Two upright members, 300 a year in all, link the rear bulkhead of a towing vehicle to its tow post, and each carries one rear wheel. Measured from the wheel's axis, which is 90 mm above the floor, the bulkhead's face is 120 mm ahead, the post's face 116 mm behind, and a deck plate lies 152 mm above; bulkhead and post both begin 45 mm below the axis. The wheel turns on a stub axle with a 24.95 mm spigot, 6 mm long, and a 70 mm flange held by four M8 screws on a 52 mm circle. In a curve one wheel may take the whole tail: up to 560 N, 84 mm outside the flange's seat, and up to 560 N sideways at the floor. The pair also passes on a pull of 427 N from the hitch, 265 mm above the axis. Indoor use, with dust.

Wheel load and side force add up to at most 560 × 0.084 + 560 × 0.09 = 97 N·m on the axle's seat. Four M8 screws carry that easily, but they need thread, so the rail is cut from 8 mm S235: one screw diameter of engagement without a welded boss.

The outline is a plain 236 × 197 mm rectangle that fills the space between bulkhead, post and deck, so all three edges can be welded. A 25 mm hole takes the spigot. It is reamed in line with its partner after welding, and the M8 holes are tapped then too, because welding would pull the two axles out of line.

Three windows take out 1.2 kg where the plate does little. They stop 11 mm short of the axle's flange at the sides and 20 mm above it, so the flange sits on whole metal. All holes go straight through, so one piece serves left and right.

CAD program (build123d, mm):

```python
"""Tail rail. X runs rearward from the vehicle's front and Z up from the floor; the wheel's axis is at X 822, Z 90."""

from build123d import *

LENGTH = 950
SKIN = 2  # thickness of the vehicle's outer sheet
FENDER_Z = 250
PLATE_T = 6
HEAVY_T = 8
THICK_T = 10  # thickness of the tow post
FRAME_END = 702
TAIL_Z = 45
TAIL_TOP = FENDER_Z - SKIN
POST_X = LENGTH - SKIN - THICK_T
REAR_X = 822
REAR_D = 180
STUB_PCD = 52


def grid(dx, dy, at=(0, 0)):
    """The corners of a rectangle; a row of two if one side is 0."""
    return sorted({(at[0] + i * dx / 2, at[1] + j * dy / 2) for i in (-1, 1) for j in (-1, 1)})


def circle_of(pcd, count, start=45):
    """Points on a pitch circle."""
    return [tuple(Vector(pcd / 2, 0).rotate(Axis.Z, start + 360 / count * k))[:2] for k in range(count)]


top = TAIL_TOP - PLATE_T
with BuildPart() as rail:
    with BuildSketch(Plane.XZ):
        with Locations((FRAME_END, TAIL_Z)):
            Rectangle(POST_X - FRAME_END, top - TAIL_Z, align=Align.MIN)
        with Locations(((FRAME_END + POST_X) / 2, 183)):
            RectangleRounded(185, 76, 25, mode=Mode.SUBTRACT)
        with Locations(grid(142, 0, (REAR_X, 95))):
            RectangleRounded(50, 56, 18, mode=Mode.SUBTRACT)
        with Locations((REAR_X, REAR_D / 2)):
            Circle(12.5, mode=Mode.SUBTRACT)
            with Locations(circle_of(STUB_PCD, 4)):
                Circle(4, mode=Mode.SUBTRACT)
    extrude(amount=HEAVY_T)

result = rail.part
```
